Each wheel of a field robot hangs on a standing 25 mm axle clamped under the body, and this piece seats the axle against the floor. From the axle's centre line, the floor's underside lies 20 mm up. The axle has a flat 10 mm up, about 15 mm wide and 60.4 mm long, with a square step up to the full round at its inner end and a 25° ramp at its outer end. A cap below is drawn up by four M10 bolts on 44 mm across and 34 mm along the axle, 12.5 kN each; its top face lies 9.5 mm up. The seat must pass 118 N m of wheel torque and 2.5 kN over bumps, and keep the axle from sliding out. It sits in mud. The yearly need is 400.

The gap between flat and floor is 10 mm, so a plain 10 mm plate fills it. It is laser-cut from S235 and needs no machining, because the axle's flat does the locating.

The plate is 60 mm long and drops into the 60.4 mm flat. The step at the flat's inner end then hooks behind the plate and stops the wheel from sliding out, even if the bolts slacken a little.

Torque tries to roll the flat about its edge, 7.5 mm off centre. The bolts resist with 50 kN × 7.5 mm = 375 N m, three times what is asked. They press the flat at about 56 MPa, which mild steel bears.

At 70 mm wide, the plate leaves 7.5 mm outside the 11 mm holes on every side. It is tumbled and zinc plated: paint under the clamp would creep and let the bolts go slack.

The model, in OpenSCAD:

```openscad
// Saddle. Its lower face, on z = 0, rests on the axle's flat, 10 mm above the axle's centre line; y runs along the axle.

$fn = 96;

TYRE_D = 330;
AXLE_Z = TYRE_D / 2;
FLOOR_Z = 185;
CLAMP_W = 70;
CLAMP_L = 60;
BOLT_DX = 22;
BOLT_DY = 17;
AXLE_FLAT = 10;
SIDES = [-1, 1];
BOLTS = [for (x = SIDES, y = SIDES) [x * BOLT_DX, y * BOLT_DY]];
l = CLAMP_L;
t = FLOOR_Z - AXLE_Z - AXLE_FLAT;
hole = 11;  // clearance hole for M10
corner_r = 4;

module plate() {
    linear_extrude(t)
        difference() {
            offset(r = corner_r)
                square([CLAMP_W - 2 * corner_r, l - 2 * corner_r], center = true);
            for (p = BOLTS)
                translate(p)
                    circle(d = hole);
        }
}

plate();
```
